- Where it sits: across the mouth of a battery locker on a small boat, under the hatch.
- What it does: gives the hatch's two latches something to screw into, and stops the hatch 4 above the tray so its seal isn't crushed.
- Datum: the tray's top face and the centreline.
- Tray: 4 thick, with an opening 292 wide and 332 long. M4 threads lie 158 to each side of the centreline.
- Latches: M6 spindles, 119 to each side. They reach up to 9 below the hatch's underside.
- Load: the seal lifts the hatch with about 430 N, half at each latch.
- It must come out with simple hand tools, because the batteries leave through the same opening.
- Damp air; 200 a year.

The hatch has to stop 4 mm over the tray, so I make the bar from 4 mm sheet and let its ends lie on the tray: the sheet is its own stop. Nothing may stand above it, so the M4 screws are countersunk.

A flat strip across 292 mm would bend under the latches. Two flanges turn it into a channel 60 wide and 26 deep, hanging down through the opening. The channel is 280 long, which leaves 6 mm at each end. Beyond it, only two tabs 30 wide reach out to the screws, 340 over all.

The tabs are the weak section. Each latch pulls 215 N, 18 mm from the tab's root to its screw: 3.9 N·m on 30 × 4 mm, or 48 MPa. 5052-H32 yields at about 190. Two 8.75 holes take M6 clinch nuts for the spindles. It is laser cut, bent with 6 mm inside radius, and left bare.

The part in CadQuery (millimetres):

```python
"""Latch bar. Takes the hatch's two latches, and stops its gasket at half its height. It is unscrewed to let a battery out.
z = 0 is the bar's top face, 4 above the tray's; x = 0 is the centreline."""

import cadquery as cq

HANDS = (1, -1)  # port, starboard
HATCH_GAP = 4
LATCH_X = 119
LATCH_BAR, LATCH_BAR_TAB, LATCH_BAR_SCREWS = (280, 60, 26), (340, 30), 316  # a channel across the locker's mouth, and its ends


def pair(span):
    return [(hand * span / 2, 0) for hand in HANDS]


CLEARANCE = {3: 3.4, 4: 4.5, 5: 5.5, 6: 6.6, 8: 9}
COUNTERSINK = {4: 9, 6: 13.5}  # for ISO 10642
CLINCH_HOLE = {3: 4.2, 4: 5.4, 5: 6.4, 6: 8.75}
BEND_RADIUS = 6  # inside
CORNER_RADIUS = 4

length, width, height = LATCH_BAR

# the channel, open below and at its ends
inside = (
    cq.Workplane("XY", origin=(0, 0, -height))
    .box(length, width - 2 * HATCH_GAP, height - HATCH_GAP, centered=(True, True, False))
    .edges("|X and >Z")
    .fillet(BEND_RADIUS)
)
channel = (
    cq.Workplane("XY", origin=(0, 0, -height))
    .box(length, width, height, centered=(True, True, False))
    .edges("|X and >Z")
    .fillet(BEND_RADIUS + HATCH_GAP)
    .cut(inside)
    .edges("|Y and <Z")
    .fillet(CORNER_RADIUS)
)

# the tabs at its ends, in one strip with the channel's top
tabs = (
    cq.Workplane("XY", origin=(0, 0, -HATCH_GAP))
    .box(*LATCH_BAR_TAB, HATCH_GAP, centered=(True, True, False))
    .edges("|Z")
    .fillet(CORNER_RADIUS)
)

bar = (
    channel.union(tabs)
    .faces(">Z")
    .workplane(origin=(0, 0, 0))
    .pushPoints(pair(2 * LATCH_X))
    .hole(CLINCH_HOLE[6])
    .faces(">Z")
    .workplane(origin=(0, 0, 0))
    .pushPoints(pair(LATCH_BAR_SCREWS))
    .cskHole(CLEARANCE[4], COUNTERSINK[4], 90)
)

result = bar
```
